Copper coils in a servo motor's stator, fed from a 200 V three-phase amplifier, must be kept off the steel of each slot. Measured from the motor's axis, a slot has a 3 mm mouth from radius 40.5, opens at 42 between two teeth 10 mm wide and 30° apart, and ends in two coil seats at 52.6 with a flat floor between them at 52.9; the 42 and the 52.6 are taken along the teeth, to faces square to them; the steel stack is 50 mm long. A winding needle 2.2 mm across must still pass through the mouth, and the wire must have at least 2 mm of surface between it and the steel at either end. The winding may reach 155 °C hot spots and is potted afterwards. With 12 slots a motor, 240,000 pieces are needed a year.

One unbroken sheet lines the whole slot, mouth included, so there is no joint for the wire to find. It is PET-based laminate, cut on a steel-rule die and folded hot round a mandrel. At 240,000 a year each piece has to be one cut and one forming step.

The sheet is 0.25 thick. Two layers in the mouth leave 3 − 0.5 = 2.5 for the 2.2 needle; 0.4 sheet would leave 2.2 and no clearance.

It is 55 long and stands 2.5 out of both ends of the stack, which gives the surface distance. Its lips start at radius 40.9, 0.4 behind the stator's bore, so they stay out of the rotor's gap.

Eight folds follow the slot, two of them at the flat floor. They have 0.3 inside radius at the coil's corners, and the potting later fixes the liner in place.

CAD program (OpenSCAD, mm):

```openscad
// Slot liner. Lies in the slot on +X; z = 0 is its front end.

$fn = 96;

SHEET_T = 0.5;
SHEETS = 100;
STACK_L = SHEETS * SHEET_T;
STATOR_BORE = 81;
SLOTS = 12;
TOOTH_W = 10;
SHOE_AT = 42;
YOKE_AT = 52.6;
SLOT_MOUTH = 3;
SLOT_FLOOR = 52.9;  // a flat between the two coils' seats, which keeps the yoke evenly deep
HALF_SLOT = 180 / SLOTS;
LINER_T = 0.25;
LINER_R = 0.3;
LINER_LAP = 2.5;
LINER_LIP_AT = 40.9;

function beside_tooth(u, v) = [
    u * cos(HALF_SLOT) + v * sin(HALF_SLOT),
    u * sin(HALF_SLOT) - v * cos(HALF_SLOT)
];

// The slot that lies on +X, with sharp corners; its mouth begins inside the bore.
module slot_outline() {
    mouth = SLOT_MOUTH / 2;
    flank = TOOTH_W / 2;
    side = [
        [STATOR_BORE / 2 - 2, mouth],
        [(SHOE_AT - mouth * sin(HALF_SLOT)) / cos(HALF_SLOT), mouth],
        beside_tooth(SHOE_AT, flank),
        beside_tooth(YOKE_AT, flank),
        [SLOT_FLOOR, (YOKE_AT - SLOT_FLOOR * cos(HALF_SLOT)) / sin(HALF_SLOT)]
    ];
    polygon(concat(side, [for (i = [len(side) - 1 : -1 : 0]) [side[i][0], -side[i][1]]]));
}

// The liner's outside: LINER_R round the shoes' tips, LINER_R + LINER_T in the slot's corners.
module liner_outline() {
    r = LINER_R + LINER_T;
    offset(r = -LINER_R) offset(delta = LINER_R)
        offset(r = r) offset(delta = -r)
            slot_outline();
}

module liner() {
    linear_extrude(height = STACK_L + 2 * LINER_LAP)
        difference() {
            liner_outline();
            offset(delta = -LINER_T) liner_outline();
            // open at the lips
            translate([0, -SLOT_MOUTH]) square([LINER_LIP_AT, 2 * SLOT_MOUTH]);
        }
}

liner();
```
